- Carries the left pivot of a tilting spray frame on a drone's front leg.
- The leg is a 28.575 mm tube that must not be drilled. Going up, it leans 21.4° back and 13.8° inboard. A separate half clamp closes round its rear, with two M4 screws 40 mm apart.
- Datum: a point on the leg's axis, 103 mm above the ground.
- Pivot axis: level and crosswise, 42.8 mm ahead and 5.2 mm below the datum.
- The frame's rail is 20 mm square, with its outer face 8.1 mm outboard of the datum and a 1 mm bush flange on it.
- A shoulder screw comes from inboard: 8 mm shoulder, 25 mm long, M6 thread.
- Lowered, the rail points 77.5° below level and must come to rest here.
- Load: up to 350 N at the pivot.
- Spray water and mud; 150 a year.

The leg leans two ways while the pivot must lie level and square to the frame. One solid piece, milled from 6061-T6, holds both directions without shims or welds.

One side is a half clamp, 27 mm long along the leg, with M4 threads 12 mm deep for the other half. It grips the tube, so the leg keeps its full strength.

From it a lug 12 mm thick reaches forward, set square to the pivot axis. It stands 0.1 mm clear of the bush's flange. Its hole is 8 mm for the first 2.8 mm, which locates the screw's shoulder, and M6 beyond. The shoulder is thus held close to the rail instead of hanging on the thread.

For the lowered position a hole takes a pressed 6 mm dowel, 7.9 mm behind and 24.3 mm below the pivot. The rail lies on that steel pin, not on soft aluminium. The slanted holes are made on the mill too.

CAD program (FreeCAD, mm):

```python
"""Pivot clamp left."""

import FreeCAD as App
import Part
from FreeCAD import Vector

LEAD = 0.5  # the usual lead-in
BEAM_Y = 182
FLANGE_T = 1
STOP_PIN_D = 6
DOWEL_PRESS = 0.03
LEG_D = 28.575
SLEEVE_OD = 34
LEG_X = 232
LEG_KINK = 510
FOOT_Y = 303
FOOT_OUT = 425
FOOT_Z = SLEEVE_OD / 2
CLAMP_L = 27
CLAMP_GAP = 1
PIVOT_CLAMP_Z, PIVOT_AHEAD, PIVOT_BELOW, FRAME_RISE, FRAME_TILT = 103, 38, 21, 7.5, 85
PROFILE = 20
RAIL_Y = 280
LUG_T = 12
LUG_ROOT = 19
LUG_BACK = 16
LUG_DROP = 29
LUG_PILOT = 2.8
PIVOT_D = 8
STOP_X = 22  # lowered, each rail lies on a pin this far along it from its pivot
X, Y, Z = Vector(1, 0, 0), Vector(0, 1, 0), Vector(0, 0, 1)
PITCH = {4: 0.7}


def skid_y(z):
    return FOOT_Y - (FOOT_Y - BEAM_Y) * (z - FOOT_Z) / (LEG_KINK - FOOT_Z)


def leg_point(end, side, z):
    return Vector(end * (FOOT_OUT - (FOOT_OUT - LEG_X) * (z - FOOT_Z) / (LEG_KINK - FOOT_Z)), side * skid_y(z), z)


def leg_plane(end, side, z):
    """On a leg: z up along it, y toward the other skid."""
    up = (leg_point(end, side, LEG_KINK) - leg_point(end, side, FOOT_Z)).normalize()
    ahead = (Y * -side).cross(up).normalize()
    return App.Placement(leg_point(end, side, z), App.Rotation(ahead, up.cross(ahead), up, "ZXY"))


PIVOT_CLAMP = leg_plane(1, -1, PIVOT_CLAMP_Z)
PIVOT = PIVOT_CLAMP.multVec(Vector(PIVOT_AHEAD, 0, -PIVOT_BELOW))
LUG_Y = RAIL_Y + PROFILE / 2 + FLANGE_T + 0.1
LOWERED = App.Placement(Vector(PIVOT.x, 0, PIVOT.z), App.Rotation(Y, FRAME_TILT - FRAME_RISE))


def block(x, y, z):
    return Part.makeBox(x[1] - x[0], y[1] - y[0], z[1] - z[0], Vector(x[0], y[0], z[0]))


def holes(points, along, d, depth):
    return [Part.makeCylinder(d / 2, depth, p, along) for p in points]


def tapped(points, along, d, depth):
    """A blind thread, drilled three pitches deeper."""
    return holes(points, along, d, depth) + holes(points, along, round(d - PITCH[d], 1), depth + 3 * PITCH[d])


def lead_ins(points, along, d, size=LEAD):
    """A chamfer at the mouth of each hole."""
    return [Part.makeCone(d / 2 + size, d / 2, size, p, along) for p in points]


def pair(half):
    return (-half, half)


def clamp_bolt(d):
    return round(d / 2 + 6)


def stop_pin(y):
    return LOWERED.multVec(Vector(STOP_X, y, -(PROFILE + STOP_PIN_D) / 2))


def pivot_clamp():
    """On the right leg, which runs along z; its lug stands square to the frame's axis."""
    to_local = PIVOT_CLAMP.inverse()
    across = to_local.Rotation.multVec(Vector(0, -1, 0))
    eye = to_local.multVec(Vector(PIVOT.x, -LUG_Y, PIVOT.z))
    lug = App.Placement(eye, App.Rotation(X, across.cross(X), across, "ZXY"))
    ear, stop = clamp_bolt(LEG_D), to_local.multVec(stop_pin(-LUG_Y))
    heel, foot = -PIVOT_BELOW - 11, -PIVOT_BELOW - LUG_DROP

    clamp = block((LUG_BACK - PIVOT_AHEAD, 10), pair(40), (0, LUG_T)).transformed(lug.toMatrix())
    side_view = [(0, foot), (60, foot), (60, CLAMP_L / 2), (LUG_ROOT, CLAMP_L / 2), (LUG_ROOT, heel), (0, heel), (0, foot)]
    profile = Part.Face(Part.makePolygon([Vector(x, -60, z) for x, z in side_view]))
    clamp = clamp.common(profile.extrude(Vector(0, 120, 0)))
    clamp = clamp.fuse(block((CLAMP_GAP, LUG_ROOT), pair(ear + 5), pair(CLAMP_L / 2))).removeSplitter()

    cuts = holes([Vector(0, 0, -40)], Z, LEG_D, 60)
    cuts += tapped([Vector(CLAMP_GAP, y, 0) for y in pair(ear)], X, 4, 12)
    cuts += holes([eye], across, 6, LUG_T)
    cuts += holes([eye], across, PIVOT_D, LUG_PILOT)
    cuts += holes([stop], across, STOP_PIN_D - DOWEL_PRESS, LUG_T)
    cuts += lead_ins([eye], across, PIVOT_D)
    cuts += lead_ins([stop], across, STOP_PIN_D - DOWEL_PRESS)
    for tool in cuts:
        clamp = clamp.cut(tool)
    return clamp.removeSplitter()


right = pivot_clamp()

result = right.mirror(Vector(0, 0, 0), Y)
Part.show(result)
```
